- Sits hidden inside a robot's soft front bumper, holds it to the shell and backs up its touch switch.
- Shell: flat front to x = ±155, then R95 corners through 90 degrees. M3 screws come from inside at 72 mm above the floor: x = ±50 and ±140, and 40 and 78 degrees round each corner.
- Bumper: 20 mm high, centred on the same height. Two rubber lips, 2.3 thick and 5.5 high, lie on the shell at its top and bottom edges and must be squeezed. In front of the lips the hollow is 16 mm high, and it stops 3 mm before the corners end.
- Switch strip: 10 high, 5 thick, bonded on the outside. A rib in the bumper waits 9.5 mm off the shell and must not press it at rest. Its lead enters the shell at x = −80 through a 6 mm hole.
- Takes the push of a collision. Dry, indoors; 200 a year.

Depth decides this piece. The rib waits at 9.5 mm and the switch strip takes 5, so lips and rail together get 4.5 mm at most. I let the rail stand 2 mm off the shell and make it 2 mm thick. That squeezes the 2.3 mm lips by 0.3 and leaves 0.5 mm before the rib.

At 2 mm thick, steel is about three times as stiff as aluminium between screws up to 100 mm apart. The strip is laser cut, rolled to 97 mm inside radius at both ends and zinc plated. It is 15 mm high, so it covers each lip by 3 mm. It follows the corners for 85 degrees plus a short straight, and ends 2.5 mm inside the hollow.

Eight 5.4 mm holes take pressed-in threaded standoffs. They bear on the shell, so the screws can't crush the lips further. A 6 mm hole passes the lead.

The part in CadQuery (millimetres):

```python
"""Bumper rail."""

import math
import cadquery as cq

WIDTH, LENGTH, CORNER = 500, 676, 95
SIDE, END = WIDTH / 2, LENGTH / 2
Z_SKIRT = 62
BUMPER_H = 20

BUMPER_END = 3
CLAMP_RAIL_OFF, CLAMP_RAIL_T, CLAMP_RAIL_H, CLAMP_RAIL_ARC = 2, 2, 15, 85  # the rail inside the bumper stands this far off the shell, and squeezes both lips
BUMPER_SCREW_X, BUMPER_SCREW_ARC, Z_BUMPER = (50, 140), (40, 78), Z_SKIRT + BUMPER_H / 2  # on the flat front; degrees round the corners
STRIP_SEAT = CLAMP_RAIL_OFF + CLAMP_RAIL_T
STRIP_LEAD, GROMMET_HOLE = (-80, Z_BUMPER), 6
RAIL_SPACER_D = 5.4


def round_corner(radius, angle, past=0):
    """Point at an angle round the right front corner, and past it along the tangent."""
    c, s = math.cos(math.radians(angle)), math.sin(math.radians(angle))
    return SIDE - CORNER + radius * s + past * c, CORNER - END - radius * c + past * s


def rolled_bumper_rail():
    # It lies inside the bumper and carries the switch strip
    inner = CORNER + CLAMP_RAIL_OFF
    outer = inner + CLAMP_RAIL_T
    return (
        cq.Workplane("XY", origin=(0, 0, Z_BUMPER))
        .moveTo(0, CORNER - END - outer)
        .lineTo(*round_corner(outer, 0))
        .threePointArc(round_corner(outer, CLAMP_RAIL_ARC / 2), round_corner(outer, CLAMP_RAIL_ARC))
        .lineTo(*round_corner(outer, CLAMP_RAIL_ARC, BUMPER_END))
        .lineTo(*round_corner(inner, CLAMP_RAIL_ARC, BUMPER_END))
        .lineTo(*round_corner(inner, CLAMP_RAIL_ARC))
        .threePointArc(round_corner(inner, CLAMP_RAIL_ARC / 2), round_corner(inner, 0))
        .lineTo(0, CORNER - END - inner)
        .close()
        .extrude(CLAMP_RAIL_H / 2, both=True)
    )


def screw_hole(x, y, angle):
    a = math.radians(angle)
    plane = cq.Plane(
        origin=(x, y, Z_BUMPER),
        xDir=(math.cos(a), math.sin(a), 0),
        normal=(math.sin(a), -math.cos(a), 0),
    )
    return cq.Workplane(plane).circle(RAIL_SPACER_D / 2).extrude(3 * CLAMP_RAIL_T / 2, both=True)


# Right half with its screw holes, then the whole rail
rail = rolled_bumper_rail()
for x in BUMPER_SCREW_X:
    rail = rail.cut(screw_hole(x, -END - STRIP_SEAT, 0))
for angle in BUMPER_SCREW_ARC:
    rail = rail.cut(screw_hole(*round_corner(CORNER + STRIP_SEAT, angle), angle))
rail = rail.mirror("YZ", union=True)

# Hole for the lead of the switch strip
lead_hole = (
    cq.Workplane("XZ", origin=(0, -END, 0))
    .center(*STRIP_LEAD)
    .circle(GROMMET_HOLE / 2)
    .extrude(STRIP_SEAT)
)

result = rail.cut(lead_hole)
```
